Two of these arms hang the front end of a ceiling track under a concrete beam; we need 40 a year. Measure from the track's end face, outward, and from the track's underside.

- At 0 the arm butts against a cross beam 60 wide and 30 high, whose top is level with the track's underside.
- From 0 to 45 mm the track's end plate and a 10 mm tie stand on the arm.
- A post, 40 wide and 60 long, stands on the arm from 45 to 105 mm. It passes the arm's bending moment into the track.
- The concrete begins at 105 mm. Its underside is level with the arm's top.
- One M12 anchor comes down at 440 mm, on the arm's centreline. Its nut is tightened fully from below.

In the worst case, with the patient's weight doubled by a stumble, the anchor pulls with 1.7 kN. Indoors, dry, in sight of patients.

The anchor stands 335 mm beyond the post, so the arm is a cantilever under 1.7 kN.

I saw it from 60 x 30 x 4 tube, which matches the cross beam's section and gives the post a flat seat. It is 520 long, 80 past the anchor. After welding it is powder coated.

The anchor's hole is 13.5 through the upper wall and opened to 18.2 in the lower one. A spacer sleeve goes in there and stands on the upper wall, so the nut can't crush the tube.

The weakest section is at the post: 1.7 kN x 0.335 m = 570 N m on about 5.4 cm³ is 106 MPa. S235 would leave a factor of 2.2. S355 leaves 3.3, which I want over a patient's head.

The arm has no spare hole nearer the post. At 140 mm, say, an anchor would stand only 35 mm from the concrete's edge, which could break away, and with no sleeve its nut would crush the tube.

CAD program (CadQuery, mm):

```python
"""Wall arm. z runs outward from the track's end face. y points down from the tube's mid-height, which lies 15 below the track's underside."""

import cadquery as cq

CLEAR = {3: 3.4, 4: 4.5, 5: 5.5, 6: 6.6, 8: 9, 10: 11, 12: 13.5}  # ISO 273, medium
SLEEVES = {6: 10, 8: 14, 10: 16, 12: 18}  # the sleeves that keep a bolt from crushing a tube
BEAM_W = 60
BEAM_H = 30
BEAM_WALL = 4
WALL_ARM_L = 520
ANCHOR_Y = 440


def box_tube(w, h, length, wall):
    """EN 10219 tube along z, w across x."""
    bore = (
        cq.Workplane("XY")
        .rect(w - 2 * wall, h - 2 * wall)
        .extrude(length)
        .edges("|Z")
        .fillet(wall)
    )
    return (
        cq.Workplane("XY")
        .rect(w, h)
        .extrude(length)
        .edges("|Z")
        .fillet(2 * wall)
        .cut(bore)
    )


def sleeved_hole(tube, d, across, mouth):
    """Hole for a bolt through a tube; it takes a sleeve from its mouth to the far wall."""
    return tube.copyWorkplane(mouth).cboreHole(CLEAR[d], SLEEVES[d] + 0.2, across / 2, across)


def mounting_arm(length, anchor_y):
    arm = box_tube(BEAM_W, BEAM_H, length, BEAM_WALL)
    return sleeved_hole(arm, 12, BEAM_H, cq.Workplane("ZX", origin=(0, BEAM_H / 2, anchor_y)))


result = mounting_arm(WALL_ARM_L, ANCHOR_Y)
```
